A robot's turret must turn 180° each way from the front and then meet a hard stop within 2°. A lever on the fixed base, pushed aside by a pin on the turret, is to do this. Heights are from the flat land under the lever; lengths from its pivot toward the turret's axis, 341 mm away.

- Pivot: fixed bush, 29.92 mm in diameter, with a collar 22.2 mm up.
- Pin: 32 mm, on a radius of 194 mm round the turret's axis. Its lower end is 30 mm up, the turret's underside 52 mm.
- A stop block on each side, 22 mm high, meets the lever after 14° of swing. Its face is then parallel to the lever's centre line, 22 mm from it, and bears on the lever from 84 to 113 mm along its length.
- The pin pushes with 40 kN at the drive's peak torque. The blocks are soft aluminium: a crash may reach 135 kN and flattens one, while the turret runs on by another 12°. The block is then changed and the lever inspected.
- 300 a year.

The lever is 22 mm thick, free under the bush's collar, and 44 mm wide so that its flank lies flat on the block. Only its last 36 mm rise to 49 mm, which overlaps the pin by 19 mm and clears the turret by 3.

The tip is 32 mm wide. With the lever swung 14°, that stops the turret about 1° past 180°. A tip 40 mm wide would stop it just short.

At peak torque the pin acts 45 mm beyond the block's middle. That bends the 44 x 22 section to 40,000 x 45 / 7100 = 254 N/mm². The pin also pushes about 29 mm above the lever's middle and twists it, and together they make about 450 N/mm². Steel that yields at 650 would bear that, but not a full crash. At 135 kN the section is bent with 6.1 kN m and twisted with 3.9 kN m, and such steel gives way right through at 6.9 in bending alone or 3.3 in twist alone. The tip could then turn away from the pin or break. I therefore take 42CrMo4, hardened and tempered to yield at 1100. That raises the two limits to 11.7 and 5.6 kN m, and leaves about a tenth in hand with both loads together. A full crash still twists the tip for good, hence the inspection; a twisted lever is changed.

It is milled from flat bar from both sides, and the 30 mm bore is ground after hardening.

The part in CadQuery (millimetres):

```python
"""Stop dog. The origin lies on the turret's axis at floor level, with z up: the pivot is at x = -341, and the land under the lever at z = 218."""

import cadquery as cq

LEAD_IN = 0.8  # chamfer at the mouth of a milled seat

SKIRT_UNDER = 270
BOX_PAD_TOP = 216
DOG_PIVOT = -341
DOG_UNDER = BOX_PAD_TOP + 2
DOG_TOP = DOG_UNDER + 22
DOG_BUSH_D = 30
DOG_HEAD = 22
DOG_FLANK_END = -224
DOG_TIP, DOG_TIP_FROM, DOG_TIP_HALF, DOG_TIP_TOP = -180, -216, 16, SKIRT_UNDER - 3
DOG_SIDE = [(DOG_PIVOT - DOG_HEAD, DOG_HEAD), (DOG_FLANK_END, DOG_HEAD), (DOG_TIP - 20, DOG_TIP_HALF), (DOG_TIP, DOG_TIP_HALF)]
DOG_OUTLINE = [*[(x, -y) for x, y in DOG_SIDE], *DOG_SIDE[::-1]]

dog = (
    cq.Workplane("XY", origin=(0, 0, DOG_UNDER))
    .polyline(DOG_OUTLINE)
    .close()
    .extrude(DOG_TIP_TOP - DOG_UNDER)
)
dog = dog.edges("|Z and (not (<X or >X))").fillet(12)
dog = dog.edges("|Z and <X").fillet(DOG_HEAD - 1)
dog = dog.edges("|Z and >X").fillet(4)

above_lever = (
    cq.Workplane("XY")
    .box(DOG_TIP_FROM - (DOG_PIVOT - 30), 120, DOG_TIP_TOP - DOG_TOP, centered=(False, True, False))
    .translate((DOG_PIVOT - 30, 0, DOG_TOP))
)
dog = dog.cut(above_lever)

dog = (
    dog.copyWorkplane(cq.Workplane("XY", origin=(0, 0, DOG_TOP)))
    .pushPoints([(DOG_PIVOT, 0)])
    .cskHole(DOG_BUSH_D, DOG_BUSH_D + 2 * LEAD_IN, 90)
)

result = dog
```
